Customers may want to add a sensor to their incubator later, so the chamber has a spare port in its rear wall. Until then it must be closed from inside, and a user must be able to open and close it by hand.

Datum is the port's rim, on its axis. The rim is a steel ring, 45 mm outside and 42 mm inside, that stands 2 mm out of the wall into the chamber. The bore stays 42 mm for 14 mm, then widens to 45 mm at 19 mm depth. Nothing else is in it for 80 mm.

Shelves in their normal place end 14.5 mm in front of the rim. A clip on the wall begins 36 mm below the axis.

The chamber is vented, so the pressure is 1 mbar at most. It holds saturated air at 37 °C, is wiped with 70 % ethanol, and is heated to 180 °C with the port closed. One per incubator, 1,500 a year.

Pressure hardly matters here: 100 Pa on a 42 mm bore is 0.14 N. Heat, cleaning and a grip for fingers decide the shape. Silicone bears 180 °C and ethanol, and holds by its own squeeze, so the plug is one moulded piece.

Its stem is 18 mm long and tapers from 43.4 to 41.8 mm. The tip enters the 42 mm bore freely, and the root ends up squeezed by 1.4 mm. The same taper lets it leave the mould.

The stem is hollow, with a wall of 4 to 5 mm. Silicone grows far more than steel, by about 42 × 0.00025 × 160 = 1.7 mm across in the hot cycle, and the hollow gives it somewhere to go.

The head is 58 mm wide and 5 mm thick. It lies on the port's rim and reaches 6.5 mm past it, with 2 mm of air behind, so that a fingertip can lift its edge. It stays 9.5 mm clear of the shelves and 7 mm clear of the clip.

The part in CadQuery (millimetres):

```python
"""Port plug."""

import cadquery as cq

section = [(0, 5), (28.5, 5), (29, 0), (21.7, 0), (20.9, -18), (17, -18), (16.5, 0), (0, 0)]

part = (
    cq.Workplane("XZ")
    .polyline(section)
    .close()
    .revolve(360, (0, 0, 0), (0, 1, 0))
)

# inner root of the skirt, then the top rim
part = part.edges(cq.selectors.RadiusNthSelector(0)).fillet(1)
part = part.edges(">Z").fillet(2)

result = part
```
